A household robot of 4.3 kg, loaded, drives on two wheels over wet tiles, wood and rugs. Each wheel needs a tyre.

1. The axle stands 36 mm above the floor.
2. Measured from the rim's inner end, a flange of 61 mm diameter covers the first 1.5 mm. From there the rim runs to 21 mm, tapering from 58.4 to 57.9 mm in diameter.
3. A flat, fixed arm faces the rim's open end at 21.5 mm. The tyre must not rub on it.
4. Each tyre carries 21 N and passes 0.3 N m in normal driving, in both directions.
5. It goes on by hand or with a simple tool and stays on without adhesive.
6. It must not mark floors.
7. We need 400,000 a year.

Grip and a push-on fit both call for a soft material, so I mould the tyre in TPE. Its bore, 56.8 mm, is 2 to 3% smaller than the tapered rim, and the stretch holds it. A recess 1.5 mm deep takes the flange, which stops the tyre on one side; on the other, only the stretch keeps it off the arm, half a millimetre away. Whether the stretch does that, and passes the torque on a wet rim, has to be tested.

The outside is 72 mm by 21 mm. The tread is two rows of 18 blocks, 2 mm high, with gaps of about 3.5 mm that give rug pile and water somewhere to go. The rows stand half a pitch apart, so a gap in one always lies beside a block in the other and the wheel rolls more evenly. Each row keeps its section across its width, so the mould parts between the rows and each half draws straight off. Three fine grooves, 0.4 mm deep, cross every block. Under the gaps 5.6 mm of material remains, or 4.1 mm over the flange.

The part in CadQuery (millimetres):

```python
"""Tyre. Two rows of blocks, half a pitch apart. The axle runs along z; z = 0 is the middle of the width, and the rim's inner end lies at z = -10.5."""

import math
import cadquery as cq

SIDES = (1, -1)  # the row toward the arm, the row toward the flange


def polar(radius, angle):
    return (radius * math.cos(math.radians(angle)), radius * math.sin(math.radians(angle)))


TYRE_D = 72
TYRE_W = 21
TREAD = 2
BLOCKS = 18
GROOVE = 3.5
SIPE_W, SIPE_DEPTH, SIPE_PITCH = 0.6, 0.4, 3.6  # three fine grooves across each block, so many degrees apart
RIM_D, RIM_FLANGE, TYRE_STRETCH = 58, 1.5, 0.98

gap = math.degrees(GROOVE / TYRE_D)
half = 180 / BLOCKS


def block_row(way):
    """One row of blocks, from the middle of the width to one side."""
    starts = [360 * (k + way / 4) / BLOCKS for k in range(BLOCKS)]
    top, floor = TYRE_D / 2, TYRE_D / 2 - TREAD

    profile = cq.Workplane("XY").moveTo(*polar(top, starts[0] + gap - half))
    for a in starts:
        profile = (
            profile
            .threePointArc(polar(top, a), polar(top, a + half - gap))
            .lineTo(*polar(floor, a + half - gap + 0.6))
            .threePointArc(polar(floor, a + half), polar(floor, a + half + gap - 0.6))
        )
        if a != starts[-1]:
            profile = profile.lineTo(*polar(top, a + half + gap))
    row = profile.close().extrude(way * TYRE_W / 2)

    sipe_start, sipe_end = TYRE_D / 2 - SIPE_DEPTH, TYRE_D
    for k in (-1, 0, 1):
        sipes = (
            cq.Workplane("XY")
            .polarArray((sipe_start + sipe_end) / 2, starts[0] + k * SIPE_PITCH, 360, BLOCKS)
            .rect(sipe_end - sipe_start, SIPE_W)
            .extrude(TYRE_W, both=True)
        )
        row = row.cut(sipes, clean=False)
    return row


arm_row, flange_row = [block_row(way) for way in SIDES]
bore = (
    cq.Workplane("XY", origin=(0, 0, -TYRE_W))
    .circle(TYRE_STRETCH * RIM_D / 2)
    .extrude(2 * TYRE_W)
)
flange_seat = (
    cq.Workplane("XY", origin=(0, 0, -TYRE_W))
    .circle(TYRE_STRETCH * (RIM_D + 2 * RIM_FLANGE) / 2)
    .extrude(TYRE_W / 2 + RIM_FLANGE)
)

result = (
    arm_row
    .union(flange_row, clean=False)
    .cut(bore, clean=False)
    .cut(flange_seat, clean=False)
)
```
